Where a truck's ABS front shell is screwed to the steel side plate behind it, a gap would let the 4 mm shell bend in as the screw is tightened. Something must fill that gap at four points, and it should stay on the shell when the shell comes off for service. With the side plate's outer face as datum, the shell's inner face lies 6 mm out. An M5 screw crosses the gap at each point. The nearest edges are the plate's front edge, 25 from one screw, and the shell's rear edge, about 27 from another. The only load is the screw's clamping force, indoors and dry. That makes 1,200 a year.

The gap sets the thickness at 6. ABS is the natural choice, because it can be solvent-glued to an ABS shell and then cannot drop out behind the plate during service. It is routed from 6 mm sheet, so the sheet's own faces give the thickness and no mould is needed. It must not be cut by laser: ABS this thick melts at the edge, and its fumes contain hydrogen cyanide.

A block of 20 × 24 stays well inside the nearest edges and leaves about 450 mm² round the screw, enough to spread its force and to hold glue. The hole is 5.5, a normal clearance for M5, so a block that is glued slightly out of place still lets the screw through. The corners are rounded by 3.

CAD program (CadQuery, mm):

```python
"""Shell spacer. ABS, solvent-glued inside the shell, where it is screwed to the side plate.
z = 0 is the face glued to the shell; the side plate's outer face is at z = -6"""

import cadquery as cq

SKIN = 4  # wall of the plastic covers
RECESS_DEPTH = 10
SPACER = (20, 24)
SHELL_SPACER_T = RECESS_DEPTH - SKIN
CLEARANCE = {3: 3.4, 4: 4.5, 5: 5.5, 6: 6.6, 8: 9, 10: 11, 12: 13.5, 16: 17.5}

result = (
    cq.Workplane("XY")
    .rect(*SPACER)
    .extrude(-SHELL_SPACER_T)
    .edges("|Z")
    .fillet(3)
    .cut(cq.Workplane("XY").circle(CLEARANCE[5] / 2).extrude(-SHELL_SPACER_T))
)
```
